Eight cables reach a robot's forearm in one conduit and must part there toward four motors. They run through uncut. Design the open box in which they part; a flat lid closes it.

Positions are from the centre of the base:
- Mounting pad on the forearm: 72 × 70 mm, with two M6 threads at (0, ±26).
- Conduit, 42 mm, from +x at y 14. Its M36 gland is 50 mm across flats.
- Toward −x, two M32 glands, 36 mm across flats, at y −20 and 20: one for four 9 mm power leads, one for four 6.5 mm signal leads.
- The lid comes off for fitting and service.
- It moves with the arm and is shaken at every stop; coolant mist and spray.

Quantity: 60 a year.

The glands set the size. The conduit gland needs a wall about 60 mm high, and the two outlet glands, 40 mm apart, keep 4 mm between their hexagons where flat faces flat. Over the corners these measure 41.6 mm, so the first gland is tightened until a flat faces the second; otherwise the second can't turn past it. A box of 110 × 110 × 60 mm holds them and leaves 98 mm between the walls for the leads to cross over.

I mill it from 6061-T6 bar. Sixty a year don't pay for a mould or die, and solid walls hold the gland threads without nuts inside, where the cables need the room. Walls and floor are 6 mm, which gives four turns of the glands' 1.5 mm pitch.

The four inside corners are left full and take M4 threads for the lid, 10 mm deep, outside the cable space. Two 6.6 mm holes in the floor match the pad's threads; their screws go in before the cables. Floor and lid both go on with flange sealant, the floor's laid round its two holes, to keep the coolant out. Thread locker holds all the screws against the shaking. Tumbling takes the edges off, then the box is painted.

CAD program (CadQuery, mm):

```python
"""Arm box."""

import cadquery as cq

CLEAR = {3: 3.4, 4: 4.5, 5: 5.5, 6: 6.6, 8: 9, 10: 11, 12: 13.5, 16: 17.5, 20: 22, 24: 25}

BOX_WALL = 6
BOX_CORNER = 7
ARM_BOX, ARM_BOX_FIX = (110, 110, 60), [(0, -26), (0, 26)]


def port(size, way, d, *places):
    """Gland threads in the wall of a box that looks along way."""
    face = cq.Plane(origin=(way * size[0] / 2, 0, (size[2] + BOX_WALL) / 2), xDir=(0, 1, 0), normal=(way, 0, 0))
    return cq.Workplane(face).pushPoints([(p, 0) for p in places]).circle(d / 2).extrude(-BOX_WALL)


ARM_PORTS = [port(ARM_BOX, 1, 36, 14), port(ARM_BOX, -1, 32, -20, 20)]


def box_room(size):
    """The inside of a box, with its corners left full for the lid's screws."""
    cut = 8
    return (
        cq.Workplane("XY", origin=(0, 0, BOX_WALL))
        .rect(size[0] - 2 * BOX_WALL, size[1] - 2 * BOX_WALL)
        .extrude(size[2])
        .edges("|Z")
        .chamfer(cut)
        .edges("|Z")
        .fillet(11)
    )


def box(size, fixing, *ports):
    part = (
        cq.Workplane("XY")
        .rect(size[0], size[1])
        .extrude(size[2])
        .edges("|Z")
        .fillet(BOX_CORNER)
        .cut(box_room(size))
    )
    part = (
        part.faces(">Z")
        .workplane(origin=(0, 0, size[2]))
        .rect(size[0] - 2 * BOX_CORNER, size[1] - 2 * BOX_CORNER, forConstruction=True)
        .vertices()
        .hole(4, 10)
    )
    part = part.faces("<Z").workplane(origin=(0, 0, 0)).pushPoints(fixing).hole(CLEAR[6], BOX_WALL)
    for holes in ports:
        part = part.cut(holes)
    return part


result = box(ARM_BOX, ARM_BOX_FIX, *ARM_PORTS)
```
